During transport a battery's positive post needs an insulating cover, marked as positive, that the buyer pulls off by hand and throws away. The lead post is 19.5 mm across at its foot, tapers 1:9 and is 17 mm high. It rises from a flat live pad whose edge is 12 mm from the post's axis on the outer side and which stands 0.5 mm above the plastic deck. A stud 8 mm across stands 37.5 mm from the same axis and has its own cover, 12.5 mm wide. The pad runs on to the stud and round it, 24 mm wide. It must stay on through shaking, and it must cost very little. Yearly need: 100,000.

Soft LDPE stretches over the post and lets go again by hand, and red marks the pole. Injection moulding through a gate on the crown fills the thin, even 0.9 mm wall.

The mouth is 19.0 mm, 0.5 less than the post's foot. The bore narrows only to 18.4 mm at the top, more slowly than the post, so just the lowest 6 mm or so grips. That holds the cap without making it hard to pull. At 20 mm high it clears the post's top by about 2 mm and can seat fully.

A flange 28 mm across covers the pad round the post. It overhangs the pad's outer edge by 2 mm, which gives a fingernail something to lift, and stays well clear of the stud's cover. That leaves a fault: about 17 mm of live pad lies bare between the two covers, and more beside the stud, where a loose tool that also touches the negative side can short the battery. Before the cap is made, its flange must run on as a flat tongue, 28 mm wide, to 51.5 mm from the post's axis, with a 9 mm hole for the stud, whose own cover then goes on over the tongue.

The model, in FreeCAD:

```python
"""Red post cap."""

import FreeCAD as App
import Part
from FreeCAD import Vector

POSITIVE_D = 19.5
CAP_WALL = 0.9
CAP_PINCH = 0.5
RED_CAP = (POSITIVE_D - CAP_PINCH, 18.4, 20, 28)


def fillet_rim(shape, rim_radius, z, fillet_radius):
    edges = [e for e in shape.Edges
             if isinstance(e.Curve, Part.Circle)
             and abs(e.Curve.Radius - rim_radius) < 1e-4
             and abs(e.Curve.Center.z - z) < 1e-4]
    return shape.makeFillet(fillet_radius, edges)


def make_cap(mouth, top, height, flange):
    points = [(mouth / 2, 0), (flange / 2, 0), (flange / 2, CAP_WALL), (mouth / 2 + CAP_WALL, CAP_WALL),
              (top / 2 + CAP_WALL, height), (0, height), (0, height - CAP_WALL), (top / 2, height - CAP_WALL)]
    section = Part.makePolygon([Vector(x, 0, z) for x, z in points + points[:1]])
    cap = Part.Face(section).revolve(Vector(0, 0, 0), Vector(0, 0, 1), 360)
    cap = fillet_rim(cap, top / 2 + CAP_WALL, height, 0.8)
    for radius, z in ((mouth / 2 + CAP_WALL, CAP_WALL), (top / 2, height - CAP_WALL)):
        cap = fillet_rim(cap, radius, z, 0.3)
    return cap


result = make_cap(*RED_CAP)
Part.show(result)
```
